- **Job:** in a plug-in router card, back up a row of connectors while they are pushed into the backplane, and tie two circuit boards together at their rear edge.
- **Boards:** parallel, 25 mm apart, each 2.4 thick. Both may be drilled where needed.
- **Connectors:** they stand on the lower board, in a row 240 long and 15 high. Their front faces lie in one plane, which is the datum.
- **Upper board:** it ends 3 mm behind the datum.
- **Room:** 9 mm in front of the datum, up to the nearest heat sinks. One screw head on the lower board leaves only 6.2.
- **Load:** up to 445 N, spread along the row and pushing forwards.
- **Surroundings:** moving air up to about 55 °C.
- **Number:** 4,000 a year.

The push has to go into both boards, so the part fills the whole 25 mm between them and runs the full 240 mm of the row. A plain rectangular bar does this. I take aluminium 6063-T6, 6 × 25, sawn from stock and drilled; no tool is needed.

Four M3 threads in each long edge, 72 mm apart, hold it to the boards. The push is 445 / 240 = 1.9 N/mm. Over a 72 mm span that bends the bar with 1.9 × 72² / 8 = 1,230 N·mm, and 150 mm³ of section modulus gives about 8 MPa. Strength is no issue.

The thread sets the thickness: 6 mm leaves 1.5 mm of wall on each side of an M3 hole, and 3 mm stays free to the sinks. The holes are 7 deep, so an M3 × 8 screw through a 2.4 board does not reach the bottom.

CAD program (CadQuery, mm):

```python
"""Stiffener. x runs along the row, y toward the backplane, z up from the lower board; the datum, where the connectors bear, is the face at y = 3."""

import cadquery as cq

POST_L = 25
SIGNAL_X, SIGNAL_W = [-60 + 48 * i for i in range(5)], 48
STIFFENER = (len(SIGNAL_X) * SIGNAL_W, 6, POST_L)  # bar between the boards, on which the signal connectors bear
STIFFENER_TAPS, STIFFENER_TAP_L = [72 * (i - 1.5) for i in range(4)], 7

bar = (
    cq.Workplane("XY")
    .box(*STIFFENER, centered=(True, True, False))
    .faces(">Z")
    .workplane(origin=(0, 0, 0))
    .pushPoints([(x, 0) for x in STIFFENER_TAPS])
    .hole(3, STIFFENER_TAP_L)  # M3
    .faces("<Z")
    .workplane(origin=(0, 0, 0))
    .pushPoints([(x, 0) for x in STIFFENER_TAPS])
    .hole(3, STIFFENER_TAP_L)
)

result = bar
```
